Background: the front arms of a spraying drone are rooted in channels that open through the body's underside. A landing leg is bolted right below each. This part fills the channel under the arm's root tube and hands the leg's push up to it.

Measured from the tube's axis and its inner end:
- The tube is an octagon, 34 mm across flats, with a flat at the bottom.
- Two M4 threads in that flat, 10 and 28 mm from the inner end, 4.5 mm deep.
- The body's underside lies 26 mm below the axis; the leg's flange bears there, so nothing may stand proud. The flange has an opening of about 25 x 18 mm under the inner thread, and bears under the outer one.
- The channel is 34.8 mm wide at the tube's lower flat and 35 mm at the underside. The body's wall crosses it 42 mm from the inner end at the nearest.
- Push from the leg in a hard landing: about 0.5 kN.
- Splashed from below. 2,000 a year.

Between tube and underside there are only 9 mm, but the piece must be stiff in compression and close the channel. A solid block would sink as it cools, so it is a moulded tray in glass-filled nylon, 40 x 34.4 mm, with a 2.5 mm floor and walls of about 2.6 mm.

Two round posts, 12 mm across, stand on the floor and meet the tube's lower flat at the screws. They carry the push. The flange is open under the inner post, so the outer one must be able to take it all: at its counterbore about 65 mm² remains, so 0.5 kN gives 7.7 MPa, still little for this nylon.

The counterbores sink the screw heads above the sole, which leaves the leg's flange a flush face. Each head bears on 4 mm of nylon, so an M4 x 8 screw reaches 4 mm into the tube. The walls rise 7 mm beside the tube and are cut to its slanting flats.

The part in build123d (millimetres):

```python
"""Front root shoe. Closes the channel under a root tube, and passes the leg's load up into it.

x runs outward along the tube's axis, and the tube's inner end is at x = -142; z points up from the axis."""

from math import radians, tan
from build123d import *

FRONT_PIN = (213, -192, 273)
ROOT_AF = 34
ROOT_FROM = -142
SHOE_PAD = 4
ROOT_SCREWS = (-132, -114)
DRAFT = 1
FLOOR = 247
UP = (Align.CENTER, Align.CENTER, Align.MIN)
CUT = Mode.SUBTRACT


def post(d, start, end, draft=0, mode=Mode.ADD):
    """A round boss from one point to another, d across at its start and narrowing by its draft."""
    way = Vector(end) - Vector(start)
    with Locations(Plane(start, z_dir=way)):
        if draft:
            Cone(d / 2, d / 2 - way.length * tan(radians(draft)), way.length, align=UP, mode=mode)
        else:
            Cylinder(d / 2, way.length, align=UP, mode=mode)


def bore(d, start, end, draft=0):
    post(d, start, end, draft, CUT)


def outline(points, plane=Plane.XY, radius=0, inset=0):
    """A polygon on a plane, drawn in by inset, with rounded corners."""
    if sum(a[0] * b[1] - b[0] * a[1] for a, b in zip(points, [*points[1:], points[0]])) < 0:
        points = points[::-1]
    with BuildSketch(plane) as sketch:
        Polygon(*points, align=None)
        if inset:
            offset(amount=-inset, kind=Kind.INTERSECTION)
        if radius:
            fillet(sketch.vertices(), radius)
    return sketch.sketch


def span(x0, x1, y0, y1):
    return [(x0, y0), (x1, y0), (x1, y1), (x0, y1)]


def level(z):
    return Plane.XY.offset(z)


def octagon(af, crown=0):
    """The arm root's section; crown drafts its upright sides from the middle."""
    a, b = af / 2, af * 0.23
    side = [(b, -a), (a - crown, -b), *[(a, 0)] * bool(crown), (a - crown, b), (b, a)]
    return side + [(-y, -z) for y, z in side]


SHOE_OUTLINE = span(ROOT_FROM, ROOT_FROM + 40, -ROOT_AF / 2 - 0.2, ROOT_AF / 2 + 0.2)
pin = FRONT_PIN

sole, seat = FLOOR - pin[2], -ROOT_AF / 2
with BuildPart() as shoe:
    extrude(outline(SHOE_OUTLINE, level(sole), 1.5), seat + 7 - sole, taper=DRAFT)
    extrude(outline(SHOE_OUTLINE, level(seat + 7), 1.5, 2.6), sole + 2.5 - seat - 7, taper=DRAFT, mode=CUT)
    for x in ROOT_SCREWS:
        post(12, (x, 0, seat), (x, 0, sole + 1), -DRAFT)
        bore(8, (x, 0, seat - SHOE_PAD), (x, 0, sole), -DRAFT)
        bore(4.5, (x, 0, seat), (x, 0, sole))
    extrude(outline(octagon(ROOT_AF), Plane.YZ), ROOT_FROM, mode=CUT)

result = shoe.part
```
